In a fuse carrier, a lamp and resistor are wired across the fuse. This part joins the resistor to the fuse's lower cap. Heights are from the fuse's lower end, depths forward from the cap's front line, in mm.

- Cap: 22.2 diameter, 16 high. It slides in endwise from above at every fuse change. Press on it with at least 1 N.
- A groove in the carrier faces the cap. It is about 2.4 deep, and 4.0 wide at height 6, widening upward.
- Above the groove hangs an insulating blade, from depth 2.4 to 3.8, ending at height 32.7. A passage 4.2 wide leads under it.
- The blade's front face has a plastic peg, 1.4 diameter, at height 34.8. Its back face belongs to the upper cap's contact: keep off it.
- The resistor's 0.5 wire lead runs forward from depth 5.2, its underside at height 37.4.
- 690 V across a blown fuse, 0.62 mA.
- Needed: 100,000 a year.

This is a spring first and a conductor second. At 0.62 mA the resistance of steel does not matter, so I stamp it from 0.2 mm stainless spring strip and tin it, because bare stainless is hard to solder.

A width of 3.6 leaves at least 0.2 each side in the groove. The strip lies on the blade's front face, with a 1.5 hole over the peg, which is heat-staked. A tab bent forward at the top carries the resistor's lead. Below the blade the strip steps back into the groove and runs down along its floor.

At height 16.5 it slants out at 27 degrees, so the arriving cap pushes it aside instead of catching it. The rounded crown, 8.5 up, stands 1.6 into the cap's space. Past it the end turns away, which keeps the sheared edge off the cap.

I estimate 1 to 2 N, to be tested. At 2 N the bending stress is 2 x 8 / (3.6 x 0.2² / 6) = 670 MPa, within reach of hard-rolled 301.

CAD program (build123d, mm):

```python
"""Lower strip. Side sizes are (v, u): v is the brief's depth less 6.9 and runs toward -Y, u is its height less 21.5 and runs toward +Z."""

from build123d import *

BLADE_BACK = -4.5
BLADE_FRONT = -3.1
STRIP_T, STRIP_R, STRIP_W, PEG_D = 0.2, 1.2, 3.6, 1.4
PEGS = {"upper": (BLADE_BACK, 36.7, -1), "lower": (BLADE_FRONT, 13.3, 1)}  # v, u and way: the strips lie on opposite faces
UPPER_V, LOWER_V = BLADE_BACK - STRIP_T / 2, BLADE_FRONT + STRIP_T / 2
STRIPS = {"upper": [(0.5, 39.2), (UPPER_V, 39.2), (UPPER_V, 35.3), (-8.55, 25), (-7.35, 23.2)],  # each crown presses its cap with 1 N or more
          "lower": [(0.8, 15.8), (LOWER_V, 15.8), (LOWER_V, 10.9), (UPPER_V, 8.5), (UPPER_V, -5), (-8.6, -13), (-7.4, -15.2)]}
SIDE = Plane((0, 0, 0), x_dir=(0, -1, 0), z_dir=(-1, 0, 0))
AHEAD = Vector(0, -1, 0)


def band(corners, thickness, radius):
    """The section of a bent strip, from the corners of its middle line."""
    with BuildLine() as middle:
        FilletPolyline(*corners, radius=radius + thickness / 2)
    trace(middle.line, thickness)


def peg_plane(which):
    v, u, way = PEGS[which]
    return Plane((0, -v, u), z_dir=AHEAD * way)


which = "lower"

with BuildPart() as strip:
    with BuildSketch(SIDE):
        band(STRIPS[which], STRIP_T, STRIP_R)
    extrude(amount=STRIP_W / 2, both=True)
    with Locations(peg_plane(which).offset(STRIP_T)):
        Hole((PEG_D + 0.1) / 2, 1)

result = strip.part
```
